Closes a mower's electronics tub against hosing (IPX5). x is from the middle, y behind the axle, z above ground.

- Tub rim at z = 160, through (±102, -102), (±104, -54), (±143, -50), (±143, 200), (±105, 262), (±82, 335), (±46, 398). A 4.5 mm foam cord lies in a 3 mm deep groove.
- Rim bosses for 4 mm screws: (±45, -113.5), (±107.5, -107.5), (±148.5, -55.5), (±154.5, 56), (±154.5, 180), (±104.5, 302), (±30, 409.5).
- Inside: a 42 mm square motor reaches z = 249 at (0, 218).
- Hung below: boards of 100 x 70 at (0, 30) and 70 x 44 at (0, 136), a Wi-Fi antenna, and sensor boards at (0, -56) and (0, 275).
- These sense magnets outside, which come down to z = 199 and 255.
- On top: a satellite antenna, 70 x 22, at (0, 188), below z = 285. An O-ring in its base seals its two M3 screws, at (±24, 188), and its lead.
- Also on top: two soft couplers, 12 mm across and 50 long, at (±52, 10).
- Two cable seals and a vent, for 12 mm holes in 3 mm walls.

Magnets and radio must work through the lid, which rules out metal. PC-ABS shrinks little and evenly, so the long sealing flange stays flat.

The front roof is at z = 196, 3 mm under the first magnets. Over the motor a turret rises to 254. Its 3 mm roof clears the motor by 2 mm, stays 1 mm below the other magnets, and lifts the satellite antenna to a top of 276. Raising the whole roof that far would hit the front magnets.

A 3 mm flange presses the cord from 4.5 to 3 mm. All fourteen screws lie outside the cord, so their holes need no sealing, and they are at most 132 mm apart.

The boards hang from moulded bosses that are cored from inside and never break through. Ribs stiffen the flat front roof. Walls are 3 mm, which also suits the push-in seals. Only over the four screws of the sensor boards is the skin 1 mm, where their 9 mm deep holes run on into 2 mm high pads on the outside. Two pairs of jaws on the roof grip couplers for outside leads.

The part in CadQuery (millimetres):

```python
"""Lid."""

import math
import cadquery as cq

WALL = 3
DRAFT, CORE_DRAFT = 1, 0.6
CORNER_R = WALL / 2
CLEAR = 4.5
SMALL_BOSS, SMALL_PILOT, SMALL_CLEAR = 6.2, 2.4, 3.4
SMALL_DEPTH = 9
DOME_Y = 188
SHELL_SENSOR_Y = -56
BUTTON_Y = 275
TUB = ((102, -102, 9), (104, -54, 8), (143, -50, 9), (143, 200, 30), (105, 262, 40), (82, 335, 40), (46, 398, 25))
RIM_Z = 160
RIM_OUT = 6.2
LID_SCREWS = ((45, -113.5, 90), (107.5, -107.5, 135), (148.5, -55.5, 135), (154.5, 56, 180), (154.5, 180, 180), (104.5, 302, 197), (30, 409.5, 270))  # x, y, way to the wall
LID_TOP, LID_ROOF_R, TURRET_TOP = 196, 18, 254
TURRET = ((90, 105, 14), (90, 240, 20), (56, 298, 16))
CAMERA_PORT, KEYPAD_PORT, VENT_AT, PORT_D = (-52, -66), (112, 70), (-100, 60), 12
COUPLER_AT = (52, 10)
COUPLER_D = 12
COUPLER_JAWS = 12.6
ANTENNA_SCREW = 24
COAX_Y = DOME_Y - 18
BOARD_T = 1.6
VISION_HOLES = [(x, y) for x in (-45, 45) for y in (-30, 30)]
VISION_AT = (0, 30, 184)
RTK_HOLES = [(x, y) for x in (-30, 30) for y in (-17, 17)]
RTK_AT = (0, 136, 242)
HALL_HOLES = [(-17, 0), (17, 0)]
UNDER_LID = 9.6  # from the lid's outer face to the back of a Hall board


def lean(height, draft=DRAFT):
    return abs(height) * math.tan(math.radians(draft))


def both(points):
    """The points and their mirror images."""
    return [(side * x, *rest) for x, *rest in points for side in (1, -1)]


def whole(half):
    """The corners of a symmetric outline, from those of one half."""
    return [*half, *((-x, *rest) for x, *rest in reversed(half))]


def outline(corners, inset=0.0, z=0.0):
    """A flat, counterclockwise wire with the corners (x, y, radius), moved in by inset."""
    points = [cq.Vector(x, y, z) for x, y, _ in corners]
    bends = []
    for k, (point, (_, _, radius)) in enumerate(zip(points, corners)):
        come, go = (point - points[k - 1]).normalized(), (points[(k + 1) % len(points)] - point).normalized()
        n1, n2 = (cq.Vector(-way.y, way.x, 0) for way in (come, go))
        mitre, convex = (n1 + n2) * (1 / (1 + n1.dot(n2))), math.copysign(1, come.cross(go).z)
        radius = max(radius - convex * inset, 0.5) * convex
        centre = point + mitre * (inset + radius)
        bends.append([centre - n * radius for n in (n1, mitre.normalized(), n2)])
    edges = []
    for before, bend in zip(bends[-1:] + bends, bends):
        edges.append(cq.Edge.makeLine(before[2], bend[0]))
        edges.append(cq.Edge.makeThreePointArc(*bend))
    return cq.Wire.assembleEdges(edges)


def drafted(*levels):
    """A symmetric solid through the levels (half outline, z, inset)."""
    return cq.Solid.makeLoft([outline(whole(half), inset, z) for half, z, inset in levels], True)


def posts(points, d, start, end, draft=DRAFT):
    """Round posts that are d across at start and widen by the draft toward end."""
    way = cq.Vector(0, 0, math.copysign(1, end - start))
    return cq.Workplane().newObject(
        [
            cq.Solid.makeCone(d / 2, d / 2 + lean(end - start, draft), abs(end - start), cq.Vector(x, y, start), way)
            for x, y in points
        ]
    )


def holes(points, d, start, end):
    return cq.Workplane(origin=(0, 0, start)).pushPoints(points).circle(d / 2).extrude(end - start)


def pilots(part, points, mouth, floor):
    """Drafted holes for thread-forming screws, each with a lead-in."""
    lead_in = mouth + math.copysign(0.6, floor - mouth)
    return (
        part.cut(posts(points, SMALL_PILOT, mouth, floor, -CORE_DRAFT))
        .cut(posts(points, SMALL_PILOT + 0.8, mouth, lead_in, -45))
    )


def bosses(part, points, tip, root):
    """Screw bosses that stand on a wall at root, cored down to it, or deeper where the screw needs it."""
    way = math.copysign(1, root - tip)
    part = part.union(posts(points, SMALL_BOSS, tip, root + way, CORE_DRAFT))
    return pilots(part, points, tip, tip + way * max(abs(root - tip), SMALL_DEPTH))


def moved(points, by):
    return [(x + by[0], y + by[1]) for x, y in points]


def rib(a, b, root, tip, thick=2.0):
    """A drafted rib from a to b."""
    run = cq.Vector(b[0] - a[0], b[1] - a[1], 0)
    middle = ((a[0] + b[0]) / 2, (a[1] + b[1]) / 2, root)
    slim = 2 * lean(tip - root, 0.7)
    return (
        cq.Workplane(cq.Plane(middle, run, (0, 0, 1)))
        .rect(run.Length, thick)
        .workplane(offset=tip - root)
        .rect(run.Length - slim, thick - slim)
        .loft(ruled=True)
    )


LUGS_AT = [cq.Location((side * x, y, 0), (0, 0, 1), 90 + side * (way - 90)) for x, y, way in LID_SCREWS for side in (1, -1)]
LID_HOLES = both([(x, y) for x, y, _ in LID_SCREWS])
LUG = (
    cq.Workplane(origin=(1.5, 0, RIM_Z))
    .box(16, 13, WALL, centered=(True, True, False))
    .edges("|Z")
    .fillet(6.4)
)


def lid_body(depth):
    roof = [(x, y, max(r, LID_ROOF_R)) for x, y, r in TUB]
    tub = drafted(
        (TUB, RIM_Z, depth),
        (TUB, LID_TOP - 18 - 0.3 * depth, 0.5 + depth),
        (roof, LID_TOP - depth, 12 + 0.55 * depth),
    )
    turret = drafted(
        (TURRET, LID_TOP - 10, depth),
        (TURRET, TURRET_TOP - 4 - 0.4 * depth, 1.3 + depth),
        (TURRET, TURRET_TOP - depth, 5 + 0.4 * depth),
    )
    return (
        cq.Workplane(obj=tub)
        .edges(">Z")
        .fillet(WALL + CORNER_R - depth)
        .union(turret)
        .edges(">Z")
        .fillet(WALL + CORNER_R - depth)
    )


roof, turret_roof = LID_TOP - WALL, TURRET_TOP - WALL

rim = cq.Solid.extrudeLinear(outline(whole(TUB), -RIM_OUT, RIM_Z), [], cq.Vector(0, 0, WALL))
lugs = cq.Workplane().newObject([LUG.val().moved(at) for at in LUGS_AT])
lid = lid_body(0).union(rim).union(lugs)

# the inside corners where the tub stands on the rim and the turret on the roof
corners = [edge for face in lid.faces("|Z").vals() for wire in face.innerWires() for edge in wire.Edges()]
lid = lid.newObject(corners).fillet(CORNER_R)

lid = lid.union(posts([RTK_AT[:2]], 18, TURRET_TOP + 2, TURRET_TOP - 1, 30))  # raised pad for the sprue
lid = lid.cut(lid_body(WALL))
lid = lid.cut(posts([RTK_AT[:2]], 14, turret_roof + 2, turret_roof - 1, 30))

for y in (-30, 76):
    lid = lid.union(rib((-100, y), (100, y), roof + 1, roof - 6))
for x in (-78, 78):
    lid = lid.union(rib((x, -31.5), (x, 77.5), roof + 1, roof - 5))

lid = lid.cut(holes(LID_HOLES, CLEAR, RIM_Z, RIM_Z + WALL))
lid = lid.cut(holes([CAMERA_PORT, KEYPAD_PORT, VENT_AT], PORT_D, roof, LID_TOP))

for x, y in both([COUPLER_AT]):  # jaws that pinch the soft bodies of the couplers
    for jaw in (x - COUPLER_JAWS / 2, x + COUPLER_JAWS / 2):
        lid = lid.union(rib((jaw, y - 8), (jaw, y + 8), LID_TOP - 1, LID_TOP + COUPLER_D - 2))

lid = lid.cut(holes(both([(ANTENNA_SCREW, DOME_Y)]), SMALL_CLEAR, turret_roof, TURRET_TOP))
lid = lid.cut(holes([(0, COAX_Y)], 6, turret_roof, TURRET_TOP))
lid = bosses(lid, moved(VISION_HOLES, VISION_AT), VISION_AT[2], roof)
lid = bosses(lid, moved(RTK_HOLES, RTK_AT), RTK_AT[2], turret_roof)

for y, top in ((BUTTON_Y, TURRET_TOP), (SHELL_SENSOR_Y, LID_TOP)):  # the Hall boards of stop button and shell
    lid = lid.union(posts(moved(HALL_HOLES, (0, y)), SMALL_BOSS, top + 2, top - 1))
    lid = bosses(lid, moved(HALL_HOLES, (0, y)), top - UNDER_LID + BOARD_T, top - WALL)

result = lid
```
